A tile gripper carries its vacuum pump and control board on top of its base plate. They need a housing against knocks. Coordinates are x, y and height in mm from the middle of the plate's upper face.

- Pump, board and manifold lie within x -223 to -113 and y -42 to 121, and stand up to 96 high.
- A vacuum tank, 78 wide, 74 high and 230 long, hangs from the housing's wall at the +y end by four M4 screws, 50 apart each way round x = -186, height 144. With the valve on its side it weighs 0.61 kg.
- The side toward x = 0 must stay open for a strut and cables. The strut, 26 thick, stands on the plate at x = -193, y = 142 and leans out to x = -64, y = 84 at height 198.
- The plate is 20 thick and ends at x = -230. It has 4.5 mm holes at x = -195 and -118, y = -57 and 165, with screws from below.
- A cup's tube enters at the -y end, at x = -150, height 52, in a 20 mm grommet. Two 22 mm panel sockets face outward at y = -20 and 145, height 92.
- The limit above is 195 high.
- The arm carries it, so keep it light. 120 a year.

The housing needs three walls and a roof, with one side open, and must be light. One blank of 2 mm 5052-H32 does it: this alloy folds without cracking and is stiff enough to carry the 0.61 kg of tank and valve. It is laser-cut, bent and powder coated.

The outer wall is the middle of the blank. Both end walls and the roof fold from it, and each end wall has a foot turned inward, so there are five bends and no weld. The roof stops 2.5 mm short of the end walls, which leaves room for the bends but also a slot along each end of the roof; the box stops knocks, not spray.

It measures 129 x 248 mm and is 185 mm high, so the tank fits under the roof and above the pump.

The feet carry pressed-in M4 nuts, because a hand cannot reach them once the box is in place. The four screws come up through the plate. The remaining holes suit tank, grommet and sockets.

CAD program (CadQuery, mm):

```python
"""Equipment box. Open toward x = 0, where the strut and the cables come in."""

import cadquery as cq


def corners(dx, dy, z, x=0, y=0):
    return [(x + i * dx, y + j * dy, z) for i in (-1, 1) for j in (-1, 1)]


CLEAR = {3: 3.4, 4: 4.5, 5: 5.5, 6: 6.6, 8: 9, 10: 11, 12: 13.5}  # ISO 273, medium
CLINCH = {3: (6.3, 1.5, 4.2), 4: (7.9, 2, 5.4), 5: (8.7, 2, 6.4)}  # body, height, shank
GROMMET = 20
PANEL_HOLE = 22.3
CUPS = corners(150, 115, 0)
TUBE_Z = 52
BOX = (-229, -100, -70, 178, 185)
BOX_SCREWS = [(x, y, 0) for x in (-195, -118) for y in (BOX[2] + 13, BOX[3] - 13)]
BOX_FITTINGS = [(y, 92) for y in (-20, 145)]
TANK_AT = (-186, 144)
TANK_SCREWS = corners(25, 25, 0, *TANK_AT)

x0, x1, y0, y1, top = BOX
SHEET = 2
INNER = 2  # bend radius
OUTER = INNER + SHEET

# back and side walls
walls = (
    cq.Workplane("XY", origin=(0, 0, 6))
    .moveTo(x1, y1)
    .lineTo(x0 + OUTER, y1)
    .tangentArcPoint((x0, y1 - OUTER), relative=False)
    .lineTo(x0, y0 + OUTER)
    .tangentArcPoint((x0 + OUTER, y0), relative=False)
    .lineTo(x1, y0)
    .lineTo(x1, y0 + SHEET)
    .lineTo(x0 + OUTER, y0 + SHEET)
    .tangentArcPoint((x0 + SHEET, y0 + OUTER), relative=False)
    .lineTo(x0 + SHEET, y1 - OUTER)
    .tangentArcPoint((x0 + OUTER, y1 - SHEET), relative=False)
    .lineTo(x1, y1 - SHEET)
    .close()
    .extrude(top - 4.5 - 6)
)

# top, folded down over the back
cover = (
    cq.Workplane("XZ", origin=(0, y1 - 4.5, 0))
    .moveTo(x1, top)
    .lineTo(x0 + OUTER, top)
    .tangentArcPoint((x0, top - OUTER), relative=False)
    .lineTo(x0, 1)
    .lineTo(x0 + SHEET, 1)
    .lineTo(x0 + SHEET, top - OUTER)
    .tangentArcPoint((x0 + OUTER, top - SHEET), relative=False)
    .lineTo(x1, top - SHEET)
    .close()
    .extrude(y1 - y0 - 9)
)

foot = (
    cq.Workplane("YZ", origin=(x0 + 12, 0, 0))
    .moveTo(y0, 10)
    .lineTo(y0, OUTER)
    .tangentArcPoint((y0 + OUTER, 0), relative=False)
    .lineTo(y0 + 22, 0)
    .lineTo(y0 + 22, SHEET)
    .lineTo(y0 + OUTER, SHEET)
    .tangentArcPoint((y0 + SHEET, OUTER), relative=False)
    .lineTo(y0 + SHEET, 10)
    .close()
    .extrude(x1 - x0 - 12)
)
other_foot = foot.mirror("XZ", (0, (y0 + y1) / 2, 0))

screws = cq.Workplane("XY").pushPoints(BOX_SCREWS).circle(CLINCH[4][2] / 2).extrude(SHEET)
fittings = (
    cq.Workplane("YZ", origin=(x0, 0, 0))
    .pushPoints(BOX_FITTINGS)
    .circle(PANEL_HOLE / 2)
    .extrude(SHEET)
)
# vacuum tube
tube = (
    cq.Workplane("XZ", origin=(0, y0, 0))
    .center(CUPS[0][0], TUBE_Z)
    .circle(GROMMET / 2)
    .extrude(-SHEET)
)
tank_screws = (
    cq.Workplane("XZ", origin=(0, y1, 0))
    .pushPoints(TANK_SCREWS)
    .circle(CLEAR[4] / 2)
    .extrude(SHEET)
)

result = (
    walls.union(cover)
    .union(foot)
    .union(other_foot)
    .cut(screws)
    .cut(fittings)
    .cut(tube)
    .cut(tank_screws)
)
```
